Two AA cells lie side by side in a toy's battery bay, one plus end and one minus end toward the same wall. Join them electrically there; up to 1 A flows.

Take heights from the door's inner face and depths from the end wall. The cells' axes are 7.5 mm high and 14.7 mm apart. A 50.3 mm cell ends 2.05 mm from the wall; cells of 49.2 to 50.5 mm must all keep contact. The plus pip is 5.1 mm across.

The bay's roof is 14.9 to 16.4 mm high, with a 0.8 mm corner radius at the wall. Midway between the cells it has a slot 3.8 mm wide and 1.3 mm deep from the wall. Above it is free. From 2.7 mm height up, two guide ribs stand 23.3 mm apart, with lips 21.1 mm apart that leave a 0.55 mm gap to the wall.

We need 200,000 a year.

The piece has to conduct, spring and hold itself, so it is one stamping in 0.25 mm stainless spring strip. A 22.7 by 13.9 mm plate slides up behind the lips and stops short of the corner radius. A 3.6 mm tail passes through the roof slot and is folded flat over the roof, which locks the plate without a screw.

A tongue for each cell, 3 mm wide and 8 mm long, is cut free inside the plate. It is drawn at 13 degrees, as it sits against a 50.3 mm cell. The tool bends it 9 degrees further, so its free tip stands about 1.2 mm beyond that seat and still presses a 49.2 mm cell.

On a stiff root a tongue would press with 3 × 190,000 N/mm² × 0.0039 mm⁴ / (8 mm)³ × 1.2 mm = 5.2 N, which is 0.23 mm/N. The plate's foot and the legs beside the tongue spring with it, by roughly 0.17 mm/N more, so I expect about 1.2 mm / 0.40 mm/N = 3 N a cell, to be measured. That gives 3 N × 8 mm / 0.0313 mm³ = 767 MPa at the root, which full-hard 301 strip takes: it yields near 965 MPa. Above 3.8 N the tongue would start to take a set. The tip lands 2.2 mm above the cell's axis, still on the pip.

CAD program (FreeCAD, mm):

```python
"""Cell bridge.

Drawn with y up from the plate's foot, which stands 0.2 mm above the door's inner face, and z out from the end wall.
BAY_ROOF, BAY_TOP and CONTACT_FOOT are heights above the ground, which lies 5.8 mm below the door's inner face.
"""

import math
import FreeCAD as App
import Part
from FreeCAD import Vector

THIN = 1.5
THIN_COVE = 0.8
CELL_PITCH = 14.7
BAY_ROOF = 20.7
STRIP = 0.25  # thickness of the contacts
CONTACT_WIDTH = 8
CONTACT_FOOT = 6
TAIL_WIDTH = 3.6
TAIL_LENGTH = 2.6
TONGUE_WIDTH = 3
TONGUE_ROOT = 1.5
TONGUE_LENGTH = 8
TONGUE_ANGLE = 13  # degrees, against its cell
CONTACT_BEND = 1  # inside radius
LEFT = Vector(1, 0, 0)
BAY_TOP = BAY_ROOF + THIN
CONTACT_HEIGHT, TAIL_RISE = BAY_ROOF - THIN_COVE - CONTACT_FOOT, BAY_TOP - CONTACT_FOOT - CONTACT_BEND
TAIL_TOP = TAIL_RISE + math.pi / 2 * (CONTACT_BEND + STRIP / 2) + TAIL_LENGTH  # before it is folded


def fold(root, angle, length, width, x=0.0):
    """A strip that leaves the contact's plate at the root and is bent up by the angle."""
    hinge = Vector(0, root, STRIP + CONTACT_BEND)
    points = [Vector(x + s * width / 2, root, z) for s, z in ((-1, 0), (1, 0), (1, STRIP), (-1, STRIP))]
    cut_ = Part.Face(Part.makePolygon(points + points[:1]))
    return cut_.revolve(hinge, LEFT, angle).fuse(cut_.extrude(Vector(0, length, 0)).rotated(hinge, LEFT, angle))


folded = True
tongues = [-CELL_PITCH / 2, CELL_PITCH / 2]

width = CONTACT_WIDTH + 2 * max(tongues)
piece = Part.makeBox(width, CONTACT_HEIGHT, STRIP, Vector(-width / 2, 0, 0))
piece = piece.makeFillet(0.8, [e for e in piece.Edges if e.BoundBox.ZLength > STRIP / 2])
tail_height = TAIL_RISE if folded else TAIL_TOP
piece = piece.fuse(Part.makeBox(TAIL_WIDTH, tail_height, STRIP, Vector(-TAIL_WIDTH / 2, 0, 0)))
for x in tongues:
    corner = Vector(x - (TONGUE_WIDTH + 1.2) / 2, TONGUE_ROOT, -1)
    piece = piece.cut(Part.makeBox(TONGUE_WIDTH + 1.2, TONGUE_LENGTH + 0.8, STRIP + 2, corner))
piece = piece.removeSplitter()

for x in tongues:
    piece = piece.fuse(fold(TONGUE_ROOT, TONGUE_ANGLE, TONGUE_LENGTH, TONGUE_WIDTH, x))
if folded:
    piece = piece.fuse(fold(TAIL_RISE, 90, TAIL_LENGTH, TAIL_WIDTH))

result = piece.removeSplitter()
Part.show(result)
```
